- Circuit board that shares a drone's battery current among eight motor controllers and carries them.
- Current: 36 A in hover at 14.8 V, 68 A with all motors at rated torque, 125 A for seconds with all motors at their current limit.
- Datum: the hub's vertical axis. Four M3 supports stand 31.8 mm out, at 90° steps.
- Controllers: 44 × 20.6 × 1.2 mm, soldered from below. They lie in pairs, end to end and 4 mm apart, along four sides, with their long centrelines 50 mm from the axis. Each pair's middle is 10.5 mm clockwise of the mid-side, seen from above. Supply pads are on the ends that meet, data pads on the far ends. Their parts and motor pads face up and must stay open.
- Two AWG8 battery leads rise through a 42 mm opening on the axis.
- An octagonal cover leaves 157 mm across flats, with its corners on the board's diagonals and mid-sides. Its four posts, 6 mm thick, rise through the board's open middle, 31.8 mm out and midway between the supports.
- The board also has a socket for the flight controller's cable, and solder pads for the servos' supply, lights, video transmitter and buzzer.
- 400 a year.

The board must carry heavy current to eight places and leave the controllers open from above. It is heavy-copper FR4, 1.6 mm thick, from a normal board line, so busbars and separate wiring drop out.

The body is a square frame, 79 mm outside. Each side has one tab, 11 mm wide, under which two controllers meet and take their supply. Fingers at the corners reach their data pads. Between tab and finger the bays are open, so motor leads are soldered from above. Each tab ends in a flared fin, 20 mm wide, that sheds heat.

The frame is 8 mm wide, and 9.5 mm in the half toward the battery leads, where the current is greatest. There a tab of 26 × 20 mm reaches inward over the hub's opening. Its two 4.5 mm holes take the leads straight from below. Small lugs carry three of the support holes; the battery tab backs the fourth.

The model, in CadQuery:

```python
"""Power ring."""

import math
import cadquery as cq

M3_CLEAR = 3.2
STACK_PITCH = 45
BOLT_R = (STACK_PITCH / math.sqrt(2), 62)
BOARD_T = 1.6
RING_HALF, RING_BAND, RING_WINDOW, RING_FINGER, RING_LUG = 60.5, 39.5, 31.5, 4.5, 4
RING_TAB_X, RING_TAB_W, BAY_Y = 10.5, 11, 50
RING_BUMP = (2.7, 6.5)
RING_FIN = (20, 4, 5.7)  # the cooling end of each supply tab: width, flare, length
RING_FEED = 30  # the window is smaller on the battery's side, where the current is greatest
BATTERY_TAB, BATTERY_HOLES, BATTERY_DRILL = (26, 20), ((5.5, -15.5), (-5.5, -15.5)), 4.5
REGULATOR_TAB = (-17, -24)  # holds the pads of the servos' supply
RING_SOCKET = (-32.5, -18)

bump, tip = RING_BUMP, RING_HALF - RING_FINGER
post = RING_FINGER - RING_BAND
fin = [(RING_TAB_W / 2, RING_BAND - RING_HALF), (RING_TAB_W / 2, 0),
       (RING_FIN[0] / 2, RING_FIN[1]), (RING_FIN[0] / 2, RING_FIN[2])]

window = (
    cq.Workplane("XY")
    .box(2 * RING_WINDOW, RING_WINDOW, BOARD_T, centered=(True, False, False))
    .union(
        cq.Workplane("XY", origin=(0, -RING_FEED, 0))
        .box(2 * RING_FEED, RING_FEED, BOARD_T, centered=(True, False, False))
    )
    .edges("|Z and (<Y or >Y)").chamfer(3)
)
plan = cq.Workplane("XY").rect(2 * RING_BAND, 2 * RING_BAND).extrude(BOARD_T).cut(window)

# corner finger with the data pads of two bays, and the supply tab
finger = (
    cq.Workplane("XY")
    .polyline([
        (-RING_BAND, RING_BAND), (post, RING_BAND), (post, BAY_Y - bump[1] / 2), (post + bump[0], BAY_Y - bump[1] / 2),
        (post + bump[0], BAY_Y + bump[1] / 2), (post, BAY_Y + bump[1] / 2), (post, RING_HALF), (-tip, RING_HALF), (-RING_HALF, tip),
        (-BAY_Y - bump[1] / 2, tip), (-BAY_Y - bump[1] / 2, tip - bump[0]), (-BAY_Y + bump[1] / 2, tip - bump[0]),
        (-BAY_Y + bump[1] / 2, tip), (-RING_BAND, tip),
    ])
    .close()
    .extrude(BOARD_T)
)
tab = (
    cq.Workplane("XY", origin=(RING_TAB_X, RING_HALF, 0))
    .polyline(fin + [(-x, y) for x, y in fin[::-1]])
    .close()
    .extrude(BOARD_T)
)
for angle in (0, 90, 180, 270):
    plan = plan.union(finger.rotate((0, 0, 0), (0, 0, 1), angle))
    plan = plan.union(tab.rotate((0, 0, 0), (0, 0, 1), angle))

# the battery tab is the fourth hole's lug
lugs = (
    cq.Workplane("XY")
    .pushPoints([(BOLT_R[0], 0), (0, BOLT_R[0]), (-BOLT_R[0], 0)])
    .polygon(8, 2 * RING_LUG, circumscribed=True)
    .extrude(BOARD_T)
)
battery = (
    cq.Workplane("XY", origin=(0, -RING_FEED, 0))
    .box(*BATTERY_TAB, BOARD_T, centered=(True, False, False))
)
regulator = (
    cq.Workplane("XY", origin=(REGULATOR_TAB[0], REGULATOR_TAB[1] - 8, 0))
    .box(8, 8, BOARD_T, centered=False)
)
socket = (
    cq.Workplane("XY", origin=(RING_SOCKET[0], RING_SOCKET[1] - 7, 0))
    .box(8, 7 - RING_SOCKET[1], BOARD_T, centered=(True, False, False))
)

result = (
    plan.union(lugs).union(battery).union(regulator).union(socket)
    .edges("|Z").fillet(0.6)
    .faces(">Z").workplane(origin=(0, 0, 0))
    .polarArray(BOLT_R[0], 0, 360, 4)
    .hole(M3_CLEAR)
    .faces(">Z").workplane(origin=(0, 0, 0))
    .pushPoints(BATTERY_HOLES)
    .hole(BATTERY_DRILL)
)
```
